Carries a servo's torque, 1.62 N m at stall, from its shaft to a sheet-metal bracket arm. Datum: the arm's inner face; "below" is toward the servo.
- Shaft: standard 25-tooth spline, 5.9 mm over the tips and 5.3 mm at the roots. It begins 3.7 mm below the datum and ends 0.8 mm above it, with an M3 thread in its end.
- M3 × 6 screw with a 5 mm head.
- Arm: 1.5 mm thick, with an open slot 9.6 mm wide that slides on sideways after this part is fitted. Three M2 screws hold it, 90 degrees apart on a 15 mm circle.
- The servo's front boss, 12.4 mm across, ends 3.2 mm below the datum.
- Low weight matters. 30,000 a year, indoor use.

The arm needs a flat seat and three threads, and the shaft a toothed socket. A turned part in aluminium 6061-T6 gives both at low weight. It is anodised clear.

The disc is 19 mm across and 2.9 mm thick, which leaves 0.3 mm above the servo's boss. Four M2 threads on the 15 mm circle allow the arm in any quarter turn. Three in use carry 1,620 / (3 × 7.5) = 72 N each.

A 9.4 mm hub stands 2.2 mm above the disc and fills the arm's slot. It also gives the spline room: the socket is 3.7 mm deep, and its floor seats on the shaft's end, with 1.4 mm of metal under the screw head.

The spline is broached, so a wider groove behind the teeth takes the chips. About 2.7 mm of full teeth remain, and bear 573 N over 17 mm², or 34 MPa.

The part in build123d (millimetres):

```python
"""Horn. z = 0 is the disc's underside, 2.9 below the arm's inner face; +z points away from the servo.
SPLINE_TOP and HORN_Z are heights from the servo's middle, where the arm's inner face lies at LONG_SPAN / 2."""

import math
from build123d import *

M3_CLEAR = 3.2
LEAD = 0.3                          # lead-in chamfers
SPLINE_D, SPLINE_ROOT, SPLINE_TEETH, SPLINE_TOP = 5.9, 5.3, 25, 24.3  # standard 25T servo spline
SPLINE_LAND, SPLINE_PLAY = 0.15, 0.03
HORN_D, HORN_T, HUB_D, HUB_H, HORN_EDGE = 19, 2.9, 9.4, 2.2, 0.2
HORN_THREAD = 2
HORN_PCD = 15
HORN_BORE, CHIP_ROOM_D, CHIP_ROOM_W = 5.4, 6.2, 0.6
LONG_SPAN = 47
HORN_Z = LONG_SPAN / 2 - HORN_T


def polar(r, degrees):
    return r * math.cos(math.radians(degrees)), r * math.sin(math.radians(degrees))


def half_section(points):
    """A turned shape's section from (diameter, z) points, to be revolved about z."""
    with BuildSketch(Plane.XZ) as sketch:
        Polygon(*[(d / 2, z) for d, z in points], align=None)
    return sketch.sketch


def spline_points(play=0):
    step = 360 / SPLINE_TEETH
    tip, root = (SPLINE_D + play) / 2, (SPLINE_ROOT + play) / 2
    land = math.degrees(SPLINE_LAND / SPLINE_D)
    return [polar(r, k * step + a) for k in range(SPLINE_TEETH) for r, a in ((root, land - step / 2), (tip, -land), (tip, land), (root, step / 2 - land))]


HORN_L, HORN_SOCKET = HORN_T + HUB_H, SPLINE_TOP - HORN_Z
HORN_PROFILE = [(HORN_D - 2 * HORN_EDGE, 0), (HORN_D, HORN_EDGE), (HORN_D, HORN_T - HORN_EDGE), (HORN_D - 2 * HORN_EDGE, HORN_T),
                (HUB_D, HORN_T), (HUB_D, HORN_L - LEAD), (HUB_D - 2 * LEAD, HORN_L)]
HORN_HOLES = [polar(HORN_PCD / 2, 90 * k) for k in range(4)]

teeth_end = HORN_SOCKET - CHIP_ROOM_W
with BuildPart() as horn:
    revolve(half_section([(CHIP_ROOM_D, 0), *HORN_PROFILE, (M3_CLEAR, HORN_L), (M3_CLEAR, HORN_SOCKET), (CHIP_ROOM_D, HORN_SOCKET),
                          (CHIP_ROOM_D, teeth_end), (HORN_BORE, teeth_end), (HORN_BORE, (CHIP_ROOM_D - HORN_BORE) / 2)]), Axis.Z)
    with BuildSketch():
        Polygon(*spline_points(SPLINE_PLAY), align=None)
    extrude(amount=teeth_end, mode=Mode.SUBTRACT)
    with Locations(HORN_HOLES):
        Hole(HORN_THREAD / 2)

result = horn.part
```
